Background: a battery pack lies across the waist of a walking robot, between two sloping walls. Something must fill the gap at each end, so that the pack doesn't rattle in walking or strike the wall in a fall.

Requirements:
- The pack weighs 88 g. Its end face is upright, 30 mm wide and 26 mm high.
- The wall's inner face is 14 mm long. Its lower end is 7.2 mm from the pack's end, its upper end 13.5 mm away and 12.5 mm higher.
- Two identical parts share each end, stuck to the wall and centred 5 mm either side of the pack's middle.
- The pack is pushed in and drawn out by hand, and its size varies by a few tenths. A pull ribbon, 10 mm wide and 0.3 mm thick, is stuck round the middle of one end.
- Its sleeve must not be cut or dented.
- 4,000 a year.

Foam takes up the pack's few tenths of variation and can't hurt its sleeve. A block that is the same all through its thickness can be cut from sheet foam with a simple steel-rule die, which is cheap enough for 4,000 a year.

So I draw the gap's side view as the outline: a wedge with one sloping face for the wall and one upright face for the pack. The upright face stands 0.5 mm into the pack's space. The foam is then squeezed by about 4% at its long upper edge and 6% at the short lower one, enough to stop the rattle while a hand can still push the pack home. Under the pull ribbon at one end the squeeze is 0.8 mm, or about 6% and 10%, which is still light work for a hand.

The foam is 8 mm thick. Two pieces at 10 mm centres leave 2 mm between them and bear well inside the pack's 30 mm width. The corners are rounded to 1 mm.

CAD program (build123d, mm):

```python
"""Battery stop, drawn from the side: x runs from the middle of the pack, whose end is at 34; y is height, with the pack's underside at 14; z is the thickness."""

from math import atan2, cos, degrees, radians, sin
from build123d import *

FRAME_T = 2  # sheet of the wall
CASE_NEAR = 10
OUT_FACE = 18
HORN_FACE = 25.5
YOKE_H = 25
HIP_X = 33
SHOULDER_X = 84
TORSO_HALF = SHOULDER_X - YOKE_H - HORN_FACE + OUT_FACE + FRAME_T
WAIST_LOW, WAIST_HIGH = (HIP_X + CASE_NEAR, 22), (TORSO_HALF, 43)
WAIST_SLANT = degrees(atan2(WAIST_HIGH[1] - WAIST_LOW[1], WAIST_HIGH[0] - WAIST_LOW[0]))
WAIST_L = 14
BATTERY = (68, 30, 26)
STOP_T = 8
STOP_SQUEEZE = 0.5


def outline(*corners, mode=Mode.ADD):
    """Draws a polygon in the open sketch; a corner with a third number is rounded to that radius."""
    face = Face(Wire.make_polygon([c[:2] for c in corners]))
    for x, y, radius in (c for c in corners if len(c) == 3):
        face = face.fillet_2d(radius, [face.vertices().sort_by_distance((x, y, 0))[0]])
    add(face if face.normal_at().Z > 0 else -face, mode=mode)


def on_waist(points, way=1):
    """Points along the outer face of the sloping wall and in from it; way = -1 gives those of the wall at the pack's other end."""
    c, n = cos(radians(WAIST_SLANT)), sin(radians(WAIST_SLANT))
    return [(way * (WAIST_LOW[0] + u * c - v * n), WAIST_LOW[1] + u * n + v * c, *radius) for u, v, *radius in points]


def stop_outline():
    """The wedge between the inner face of the wall and the end of the pack, into which it stands by its squeeze."""
    low, high = on_waist([(0, FRAME_T), (WAIST_L, FRAME_T)])
    face = BATTERY[0] / 2 - STOP_SQUEEZE
    return [(*low, 1), (*high, 1), (face, high[1], 1), (face, low[1], 1)]


with BuildPart() as stop:
    with BuildSketch():
        outline(*stop_outline())
    extrude(amount=STOP_T)

result = stop.part
```
